A roller presses on the back of a toothed belt and has to be shifted by hand to set the belt's tension. Design the piece that carries it on the machine's upright plate.

Take the roller's axis as datum. The plate has two M6 threaded holes, at 32/16.5 and 24/4. The roller must shift 3 mm either way along the line through those two holes, then be locked. Its stud has an M6 thread 10 long, and the roller's spacers start 12 in front of the plate. The belt runs 27 in front and pushes the roller with about 70 N. The roller is 36 across, and its near face is 17 in front of the plate.

A round flange, 48 across and 4 thick, stands on the plate at 55/−13; keep clear of it at both ends of the adjustment. Indoors, dry, 150 a year.

Both fixing holes lie on the line of adjustment, so one slot can serve both screws. It is 6.6 wide and runs 3 mm past each screw. Two screws in one slot also stop the bracket from turning under the roller's push.

With M6 cap screws on washers the bracket misses its full shift toward the upper hole. Their heads reach 12 + 1.6 + 6 = 19.6 in front of the plate, and the roller strikes the lower one after about 2 mm; at 3 mm they would overlap by 0.6. So both screws are M6 x 20 button heads with a flange (ISO 7380-2), which spans the slot without a washer. Their heads are 3.3 high and end at 15.3, which is 1.7 short of the roller's face, so the roller passes over them for the full 3 mm. That leaves 8 mm of thread in the plate.

The spacers start 12 from the plate, so the bracket is simply 12 thick and flat on both faces. That gives the stud's 10 mm of thread full depth in aluminium. I mill it from 6061-T6.

The outline is the tightest shape round the stud and the slot's ends, with an 8 mm radius about each. It stays some 3 mm clear of the neighbouring flange over the whole adjustment.

The part in build123d (millimetres):

```python
"""Jockey bracket. About the jockey roller's axis; its slot sets the belt's tension."""

import math
from build123d import *

CLEAR = {3: 3.4, 4: 4.5, 5: 5.5, 6: 6.6, 8: 9}  # ISO 273


def polar(centre, radius, degrees):
    return (centre[0] + radius * math.cos(math.radians(degrees)), centre[1] + radius * math.sin(math.radians(degrees)))


JOCKEY = (245, 141)
JOCKEY_T = 12
JOCKEY_SCREWS = [(277, 157.5), (269, 145)]  # M6 x 20 flanged button heads, no washers: the roller passes over the lower one
JOCKEY_RIM = 8
JOCKEY_ADJUST = 3
CUT = Mode.SUBTRACT


def bearing_to(a, b):
    return math.degrees(math.atan2(b[1] - a[1], b[0] - a[0]))


class Belt:
    """The pitch line of a belt that runs anticlockwise round wheels (centre, radius); a wheel outside the loop has a negative radius."""

    def __init__(self, wheels, teeth=1, first_tooth=0):
        self.wheels, self.headings, self.spans, self.wraps, self.starts, self.length = wheels, [], [], [], [], 0
        for (a, ra), (b, rb) in zip(wheels, wheels[1:] + wheels[:1]):
            self.headings.append(bearing_to(a, b) + math.degrees(math.asin((ra - rb) / math.dist(a, b))))
            self.spans.append(math.sqrt(math.dist(a, b) ** 2 - (ra - rb) ** 2))
        for k, (_, r) in enumerate(wheels):
            self.wraps.append(math.copysign(1, r) * (self.headings[k] - self.headings[k - 1]) % 360)
            self.starts.append(self.length)
            self.length += abs(r) * math.radians(self.wraps[k]) + self.spans[k]
        self.teeth, self.pitch = teeth, self.length / teeth
        self.lead = math.radians(first_tooth - self.entry(0)) * wheels[0][1] % self.pitch

    def entry(self, k):
        return self.headings[k - 1] - math.copysign(90, self.wheels[k][1])

    def phase(self, k):
        """The angle at which wheel k has a groove."""
        return self.entry(k) + math.degrees((self.lead - self.starts[k]) % self.pitch / self.wheels[k][1])

    def tooth_places(self):
        for n in range(self.teeth):
            s = self.lead + n * self.pitch
            k = max(i for i, start in enumerate(self.starts) if start <= s)
            centre, r = self.wheels[k]
            on_wheel = min(s - self.starts[k], abs(r) * math.radians(self.wraps[k]))
            heading = self.headings[k - 1] + math.degrees(on_wheel / r)
            yield Pos(*polar(polar(centre, r, heading - 90), s - self.starts[k] - on_wheel, heading)) * Rot(0, 0, heading)

    def line(self, outward=0):
        arcs = [[polar(centre, r + outward, self.headings[k - 1] - 90 + math.copysign(self.wraps[k], r) * f) for f in (0, 0.5, 1)]
                for k, (centre, r) in enumerate(self.wheels)]
        return Wire([e for a, b in zip(arcs, arcs[1:] + arcs[:1]) for e in (Edge.make_three_point_arc(*a), Edge.make_line(a[2], b[0]))])


def slab(face, z0, z1, mode=Mode.ADD):
    extrude(Pos(0, 0, z0) * face, z1 - z0, dir=(0, 0, 1), mode=mode)


def strap(a, b, width, z0, z1, mode=Mode.ADD):
    """A bar or slot with round ends about a and b."""
    slab(Face(Belt([(a, width / 2), (b, width / 2)]).line()), z0, z1, mode)


upper, lower = [(v - JOCKEY[0], h - JOCKEY[1]) for v, h in JOCKEY_SCREWS]
ends = [polar(a, JOCKEY_ADJUST, bearing_to(b, a)) for a, b in ((lower, upper), (upper, lower))]
with BuildPart() as p:
    slab(Face(Belt([(q, JOCKEY_RIM) for q in ((0, 0), *ends)]).line()), 0, JOCKEY_T)
    strap(*ends, CLEAR[6], 0, JOCKEY_T, CUT)
    Hole(3)

result = p.part
```
